Lower half of the gear case that raises a toy robot. Datum: middle plane x = 0, rear axle y = 0, floor z = 0; the front is at −y.
- The upper half meets it at z = 26, the plane of three cross shafts: 2 mm at y = −73.5 and −61, and 6.6 mm journals at y = −46. Two 1.8 mm dowels on the upper half reach 1.4 mm below that plane, at (−9, −69.3) and (9, −33.6).
- Gears below that plane: radius 8 at the first shaft (x −4 to −1), 10.4 at the second (x 9 to 12), 12.9 at the third (x 14.3 to 19).
- Motor 20 wide, 15 high, 25 long, axis at x = −2.5, z = 15.5, front face at y = −65.2, with a 10 mm round end bell behind. Its 7 mm worm sits under the first shaft.
- Chassis: floor top at z = 6.8, seats for 2.2 mm pegs at (15, −46) and (−9, −46), screw posts up to z = 23.8 at (−12, −72), (17.5, −72.5) and (3, −33.6).
- The journals are pulled forward with up to 65 N.
- 200,000 a year.

All three shafts lie in the joint, so the case needs only half bores. Gears and motor drop in from above, and the ABS moulding comes out of a plain two-plate mould without slides.

The room inside is stepped to follow what it holds, with 1.2 mm walls. Its floor is at z = 8 where the motor lies. In front it rises to 10.8 under the worm and 15 beside it, and at the back it slopes up under the rim of the large gear. The motor's can lies on its floor, and the wall below it ends at z = 6.8, on the chassis. A rib at x = 7.6 keeps the can from moving sideways, and a half-round cradle takes the end bell.

The shafts have 0.2 mm of play. Two 2.2 mm pegs reach into the chassis floor, because the linkage's pivot must not shift: 65 N over their 7.6 mm² is 9 MPa in shear. Three ears, 2.2 mm thick, rest on the screw posts and end level with the joint, so one set of screws closes the case and holds it down.

The part in build123d (millimetres):

```python
"""Lift case."""

from functools import cache
from math import radians, tan
from build123d import *

THIN_WALL = 1.2
DRAFT = 0.8
GAP = 0.1
SCREW_HOLE = 2.4
PIN_D = 2
FREE = 0.2
PEG_D = 2.2
CRANK = (-46, 26)
CRANK_X = 21
MODULE = 0.5
PINION_Z = 10
WORM_D = 6
WORM_WHEEL_Z = 30
CLUTCH_GEAR_Z = 40
OUTPUT_Z = 50
CLUTCH_Y = CRANK[0] - MODULE * (PINION_Z + OUTPUT_Z) / 2
WORM_Y, WORM_X = CLUTCH_Y - MODULE * (PINION_Z + CLUTCH_GEAR_Z) / 2, -2.5
WORM_Z, LIFT_MOTOR_Y = CRANK[1] - (WORM_D + MODULE * WORM_WHEEL_Z) / 2, -65.2
JOURNAL_D = 6.6
FLANGE = 2.2
FLOOR_Z = 5.5
FLOOR_TOP = 6.8
LIFT_CASE_SCREWS = [(-12, -72), (17.5, -72.5), (3, -33.6)]
LIFT_CASE_PEGS = [(15, CRANK[0]), (-9, CRANK[0])]
LOOM_X = 17.8
TROUGH_Z = 37.8
ADD = Mode.ADD
CUT = Mode.SUBTRACT


def point(on, u, v, w):
    """A point (u, v) of a sketch, at w along the axis that the sketch is drawn on."""
    return {"z": Vector(u, v, w), "x": Vector(w, u, v), "y": Vector(u, w, v)}[on]


def put(solid, mode=ADD, both=False):
    """Adds a feature to the piece being built, or cuts it; both: on the other side too."""
    add([solid, solid.mirror(Plane.YZ)] if both else solid, mode=mode)


def inset(outline, by):
    corners = [complex(*p) for p in outline]
    hand = 1j if sum((a.conjugate() * b).imag for a, b in zip(corners, corners[1:] + corners[:1])) > 0 else -1j
    moved = []
    for a, b, c in zip(corners[-1:] + corners, corners, corners[1:] + corners[:1]):
        m, n = hand * (b - a) / abs(b - a), hand * (c - b) / abs(c - b)
        moved.append(b + by * (m + n) / (1 + (m * n.conjugate()).real))
    return [(p.real, p.imag) for p in moved]


def drawn_out(face, way, draft):
    return Solid.extrude_taper(face if face.normal_at().dot(way) > 0 else -face, way, draft) if draft else Solid.extrude(face, way)


def prism(outline, root, tip, on="z", draft=DRAFT, r=0):
    """An outline at root, extruded to tip with draft; r rounds its corners."""
    foot = [point(on, *p, root) for p in outline]
    if r:
        face = Face(Wire.make_polygon(foot))
        return drawn_out(face.fillet_2d(r, face.vertices()), point(on, 0, 0, tip - root), draft)
    top = [point(on, *p, tip) for p in inset(outline, abs(tip - root) * tan(radians(draft)))]
    rings = [foot, top, *([foot[k - 1], foot[k], top[k], top[k - 1]] for k in range(len(foot)))]
    return Solid(Shell([Face(Wire.make_polygon(ring)) for ring in rings]))


def rectangle(u0, u1, v0, v1):
    return [(u0, v0), (u1, v0), (u1, v1), (u0, v1)]


def around(at, wide, long):
    return rectangle(at[0] - wide / 2, at[0] + wide / 2, at[1] - long / 2, at[1] + long / 2)


def pad(outline, root, tip, mode=ADD, on="z", both=False, draft=DRAFT, r=0):
    put(prism(outline, root, tip, on, draft, r), mode, both)


def block(u0, u1, v0, v1, root, tip, mode=ADD, **how):
    pad(rectangle(u0, u1, v0, v1), root, tip, mode, **how)


def cone(at, d, root, tip, on="z", draft=DRAFT):
    plane, high = Plane(point(on, *at, root), z_dir=point(on, 0, 0, tip - root)), abs(tip - root)
    return Solid.make_cone(d / 2, d / 2 - high * tan(radians(draft)), high, plane) if draft else Solid.make_cylinder(d / 2, high, plane)


def boss(at, d, root, tip, mode=ADD, on="z", both=False, draft=DRAFT):
    put(cone(at, d, root, tip, on, draft), mode, both)


def hole(at, d, start, end, on="z", both=False):
    boss(at, d, start, end, CUT, on, both, 0)


def faceted(corners):
    return ConvexPolyhedron(corners, mode=Mode.PRIVATE).solid()


def tub(x0, x1, y0, y1, deep, front, back, split, way, wall=0):
    """One room of a split gear case, with its far corners chamfered; with wall, the case round it."""
    deep, lean = deep + wall, tan(radians(DRAFT))
    x0, x1, y0, y1 = x0 - wall, x1 + wall, y0 - wall, y1 + wall
    front, back = front + 0.6 * wall, back + 0.6 * wall
    side = [(y0, 0), (y0 + lean * (deep - front), deep - front), (y0 + front, deep),
            (y1 - back, deep), (y1 - lean * (deep - back), deep - back), (y1, 0)]
    return faceted([(x, y, split + way * d) for y, d in side for x in (x0 + lean * d, x1 - lean * d)])


def lift_case(way, depths):
    """A half of the lift gearbox, split through its three cross shafts; way is 1 for the upper half."""
    split, dowels = CRANK[1], ((-9, -69.3), (9, -33.6))
    plans = [(WORM_X - 4.3, WORM_X + 4.3, WORM_Y - 8.5, -60), (WORM_X - 4.2, 12.8, WORM_Y - 3.8, -50),
             (WORM_X - 10.4, 19.2, LIFT_MOTOR_Y - 0.4, LIFT_MOTOR_Y + 27.7), (14, 19.3, CRANK[0] - 13.5, CRANK[0] + 13.4)]
    rooms = [(*plan, *depth, split, way) for plan, depth in zip(plans, depths)]
    with BuildPart() as case:
        for room in rooms:
            put(tub(*room, THIN_WALL))
        for x0, x1, y0, y1 in ((-15.2, -7, -76.2, -67.5), (13, 20.4, -76.2, -67.5), (-0.5, 13.5, -37, -31)):
            block(x0, x1, y0, y1, split, split + way * FLANGE)
        for room in rooms:
            put(tub(*room), CUT)
        hole((WORM_Y, split), PIN_D + FREE, -9.6, 14.6, "x")  # the shaft's end takes the thrust
        hole((CLUTCH_Y, split), PIN_D + FREE, -15, 21, "x")
        hole(CRANK, JOURNAL_D + FREE, -15, 21, "x")
        hole((WORM_X - 5, split), 3, -39, -35, "y")  # way out for the motor's leads
        for at in LIFT_CASE_SCREWS:
            hole(at, SCREW_HOLE, split - 4, split + 4)
        if way > 0:
            block(WORM_X - 5, WORM_X + 5, -54.2, -52.8, split + 11, WORM_Z + 7.5)  # holds the motor down
            for at in dowels:
                boss(at, 1.8, split, split - 1.4)
            # a trough keeps the leads to the leg out of crank and heel
            block(WORM_X - 11.76, WORM_X - 10.6, -63, -40, TROUGH_Z, split + JOURNAL_D / 2 + 0.4)
            block(0.6 - CRANK_X, WORM_X - 10.6, -63, -40, TROUGH_Z - THIN_WALL, TROUGH_Z)
            for x in (-LOOM_X - 2, 2 - LOOM_X):
                pad(around((x, -51.5), THIN_WALL - GAP, 22.8), TROUGH_Z, TROUGH_Z + 2.8)
        else:
            block(WORM_X - 10.4, WORM_X + 11.4, LIFT_MOTOR_Y + 25.1, LIFT_MOTOR_Y + 28.4, 7.5, WORM_Z - 1)  # cradle for the end bell
            hole((WORM_X, WORM_Z), 10 + GAP, LIFT_MOTOR_Y + 24, LIFT_MOTOR_Y + 27.4, "y")
            block(WORM_X + 10.1, WORM_X + 11.4, LIFT_MOTOR_Y - 0.6, LIFT_MOTOR_Y + 25.5, 7.5, WORM_Z - 1)
            for at in dowels:
                hole(at, 1.9, split - FLANGE, split)
            for at in LIFT_CASE_PEGS:
                boss(at, PEG_D, FLOOR_TOP + GAP, FLOOR_Z + GAP, draft=0)
    return case.part


@cache
def make_lift_case():
    return lift_case(-1, [(15.2, 3, 1), (11, 6, 1), (18, 0.4, 0.4), (13.4, 1, 6)])


result = make_lift_case()
```
